Inside a robot hand, a small bronze idler gear reverses the motion between two fingers, and it needs something to turn on. The gear has a 3.03 mm bore, is 4.5 mm high, and must run with its lower face 0.6 mm above the floor of a recess in the aluminium hand shell. The floor is 7.5 mm thick, with a 3 mm reamed hole right through it. Another part closes the recess 5.5 mm above the floor. The two meshes together push the gear sideways with up to 120 N. It turns slowly, at most one and a half turns at a time. Yearly need: four.

A plain dowel would let the gear sink to the floor, so this pin is turned with its own collar, 6 mm across and 0.6 mm high. The collar sets the gear's height and also stops the pin as it is pressed in.

Below the collar the pin is 3.02 mm and 6.5 mm long, a press fit that ends 1 mm short of the underside. Above, it is 2.99 mm, so the gear runs with 0.04 mm of play. It ends at 5.3 mm: past the gear, and 0.2 mm under the part that closes the recess.

The load acts 2.85 mm above the floor. That bends the 3 mm section with 340 Nmm, about 130 MPa. Stainless 303 takes this, and it runs well against bronze.

The part in CadQuery (millimetres):

```python
"""Spread pin. It stands along z, with the recess's floor at z = 44.5."""

import cadquery as cq

PRESS, SLIP = 0.02, 0.04
BOND = 0.03
SHELL_CEILING = 37
SHELL_TOP = 50
SPREAD_FLOOR = 44.5
SPREAD_FACE = 4
KNUCKLE_Z = 50.5

SPREAD_GEAR_Z = KNUCKLE_Z - SPREAD_FACE - 1

# pressed shank, below the recess's floor
shank = (
    cq.Workplane("XY", origin=(0, 0, SHELL_CEILING + 1))
    .circle((3 + PRESS) / 2)
    .extrude(SPREAD_FLOOR - (SHELL_CEILING + 1))
    .faces("<Z")
    .edges()
    .chamfer(0.2)
)

# collar, on the recess's floor
collar = (
    cq.Workplane("XY", origin=(0, 0, SPREAD_FLOOR))
    .circle(6 / 2)
    .extrude(SPREAD_GEAR_Z - 0.4 - SPREAD_FLOOR)
    .edges("%CIRCLE")
    .chamfer(0.1)
)

# journal, above the collar
journal = (
    cq.Workplane("XY", origin=(0, 0, SPREAD_GEAR_Z - 0.4))
    .circle((3 + BOND - SLIP) / 2)
    .extrude(SHELL_TOP - 0.2 - (SPREAD_GEAR_Z - 0.4))
    .faces(">Z")
    .edges()
    .chamfer(0.2)
)

result = shank.union(collar).union(journal)
```
